We need a small crank that drives two discs in a robot reducer, 12,000 a year. Datum is the plane midway between the discs, positive toward the gear.

Roller sets, 26 bore and 9 wide with 7 mm rollers, centre on +4.55 and -4.55. They run directly on the shaft, offset 1.25 mm in opposite directions. Tapered bearing cones, 15 bore, lie from 10.55 to 21.55 on both sides, with 1.4 mm washers inside them. The gear's hub lies from 30.85 to 34.85 between two DIN 471 15 × 1 circlips. Its bore has a 10-tooth involute spline, module 1.25, shift 0.8, minor diameter 12.5, a gap in line with the upper throw, and a 2.1 mm round key at radius 6.8, 18° clockwise of it. The upper cone goes on over the spline.

At the peak each disc pushes with 10 kN, each bearing with 7.5 kN, and the gear gives 10.4 N m. Speed is 600 r/min, in grease.

Rollers run on the eccentrics themselves, so they need a hard skin over a tough core: 16MnCr5, turned from bar, carburised and ground. Both eccentrics are milled before hardening and ground after it in one set-up, which keeps them half a turn apart.

A relief 1.5 mm wide and 23 mm across separates the eccentrics for the grinding wheel. It lies 0.25 mm below both. Reliefs of 14.4 mm beside them let the washers seat flat. Bending there is about 7.5 kN × 7 mm / 293 mm³ = 180 MPa.

The journals are 15.01 mm for a press fit. The spline is 14.9 mm over its tips, so the cone passes. An 11.2 mm neck below it, under the spline's root, lets the hob run out; 10.4 N m puts 38 MPa of shear on it.

One spline gap is opened to a 2.2 mm round. It takes the gear's key, so the gear fits only in time with the throw. Centre holes at both ends carry the shaft for grinding.

The model, in build123d:

```python
"""Crankshaft, gear end up. The plane midway between the discs lies at z = 30.15, and the upper throw points to +X."""

from math import acos, cos, degrees, pi, radians, sin, tan
from build123d import *

edge = 0.5  # broken edges and lead-ins
ring_z = 21
throw = 1.25
disc_t = 9
disc_gap = 0.1
ring_w = 2 * disc_t + 3 * disc_gap
ring_top = ring_z + ring_w
taper_bore = 15
undercut_w, undercut = 0.9, 0.3  # at a ground shoulder, so that a flat ring seats and stays centred
drill_point = 140
crank_z = 8
crank_top = 69
eccentric_d = 26
journal_d = taper_bore + 0.01  # m5
relief_w, middle_relief_d = 1.5, 23  # between the eccentrics
centre_mouth_d, centre_d, centre_depth, centre_angle = 4.25, 2, 4, 60  # DIN 332 A
spline_module, spline_teeth, spline_shift = 1.25, 10, 0.8  # involute, with stub teeth
spline_tip_d = 14.9  # passes the bore of the upper cone, and its circlips without overstretching them
spline_edge = 0.3
spline_z = 59
master_d = 2.2
master_r = 6.8
neck_d, neck_z, journal_top = 11.2, 55, 49.5  # room for the hob to run out
gear_groove_d = 14.3
gear_groove_w = 1.1
eccentric_w = ring_w / 2
journal_relief_d = taper_bore - 2 * undercut
pressure_angle = 20
gear_top, gear_w = 68, 7
recess_depth = 3
recess_z = gear_top - recess_depth
gear_z = gear_top - gear_w
gear_grooves = (recess_z, gear_z - gear_groove_w)
ON_FLOOR = (Align.CENTER, Align.CENTER, Align.MIN)


def polar(r, angle):
    return r * cos(radians(angle)), r * sin(radians(angle))


master_spot = polar(master_r, -180 / spline_teeth)


def half_section(points, chamfers=(), fillets=()):
    """A section to revolve about Z, from (radius, height) corners; chamfers and fillets are (corner number, size)."""
    with BuildSketch(mode=Mode.PRIVATE) as section:
        Polygon(*points, align=None)
        for treat, corners in ((chamfer, chamfers), (fillet, fillets)):
            for k, size in corners:
                treat(section.vertices().sort_by_distance((*points[k], 0))[0], size)
    return Plane.XZ * section.sketch


def blind_hole(d, depth, mouth_d, drill_d=None, drill_depth=None, mouth_angle=90):
    """A chamfered hole down from z = 0. It ends in the point of its drill, which may go deeper than the thread or seat."""
    drill_d, drill_depth = drill_d or d, drill_depth or depth
    tip = drill_depth + drill_d / 2 / tan(radians(drill_point / 2))
    mouth = (mouth_d - d) / 2 / tan(radians(mouth_angle / 2))
    points = [(0, 0), (mouth_d / 2, 0), (d / 2, -mouth), (d / 2, -depth), (drill_d / 2, -depth), (drill_d / 2, -drill_depth), (0, -tip)]
    with BuildPart(mode=Mode.PRIVATE) as hole:
        revolve(half_section(list(dict.fromkeys(points))), Axis.Z)
    return hole.part


def tooth_half_angle(r, module, teeth, shift, thinner):
    """Half the angle that an involute tooth takes up at radius r."""
    alpha, pitch_r = radians(pressure_angle), module * teeth / 2
    roll = acos(min(1, pitch_r * cos(alpha) / r))
    thickness = module * (pi / 2 + 2 * shift * tan(alpha)) - thinner
    return degrees(thickness / (2 * pitch_r) + tan(alpha) - alpha - tan(roll) + roll)


def toothed_outline(module, teeth, root_d, tip_d, shift=0, thinner=0):
    """Involute teeth, the first one on +X."""
    steps = 6
    radii = [(root_d + (tip_d - root_d) * k / steps) / 2 for k in range(steps + 1)]
    flank = [(r, tooth_half_angle(r, module, teeth, shift, thinner)) for r in radii]
    with BuildSketch(mode=Mode.PRIVATE) as outline:
        with BuildLine():
            for k in range(teeth):
                middle = k * 360 / teeth
                rising = [polar(r, middle - half) for r, half in flank]
                falling = [polar(r, middle + half) for r, half in reversed(flank)]
                Spline(rising)
                RadiusArc(rising[-1], falling[0], -tip_d / 2)
                Spline(falling)
                RadiusArc(falling[-1], polar(root_d / 2, middle + 360 / teeth - flank[0][1]), -root_d / 2)
        make_face()
    return outline.sketch


middle = ring_z + eccentric_w
root_d = spline_module * (spline_teeth - 2.5 + 2 * spline_shift)
corners = [
    (0, crank_z), (journal_d / 2, crank_z), (journal_d / 2, ring_z - undercut_w), (journal_relief_d / 2, ring_z - undercut_w),
    (journal_relief_d / 2, ring_top + undercut_w), (journal_d / 2, ring_top + undercut_w), (journal_d / 2, journal_top),
    (neck_d / 2, neck_z), (neck_d / 2, spline_z), (spline_tip_d / 2, spline_z), (spline_tip_d / 2, crank_top), (0, crank_top)]
with BuildPart() as crank:
    revolve(half_section(corners, [(1, edge), (10, spline_edge)]), Axis.Z)
    with Locations((-throw, 0, ring_z), (throw, 0, middle + relief_w / 2)):  # two eccentrics
        Cylinder(eccentric_d / 2, eccentric_w - relief_w / 2, align=ON_FLOOR)
    rims = crank.edges().filter_by(GeomType.CIRCLE).filter_by(lambda e: abs(e.radius - eccentric_d / 2) < 0.01).sort_by(Axis.Z)
    chamfer([rims[0], rims[-1]], edge)  # lead-ins for the roller sets
    with Locations((0, 0, middle)):
        Cylinder(middle_relief_d / 2, relief_w)
    with BuildSketch(Plane.XY.offset(spline_z)):  # the gaps of the spline
        Circle(taper_bore)
        add(toothed_outline(spline_module, spline_teeth, root_d, taper_bore, spline_shift), mode=Mode.SUBTRACT)
        with Locations(master_spot):
            Circle(master_d / 2)
    extrude(amount=crank_top - spline_z, mode=Mode.SUBTRACT)
    with BuildSketch(*[Plane.XY.offset(z) for z in gear_grooves]):  # circlip grooves
        Circle(taper_bore)
        Circle(gear_groove_d / 2, mode=Mode.SUBTRACT)
    extrude(amount=gear_groove_w, mode=Mode.SUBTRACT)
    with Locations(Location((0, 0, crank_top)), Location((0, 0, crank_z), (180, 0, 0))):  # centre holes
        add(blind_hole(centre_d, centre_depth, centre_mouth_d, mouth_angle=centre_angle), mode=Mode.SUBTRACT)

result = crank.part
```
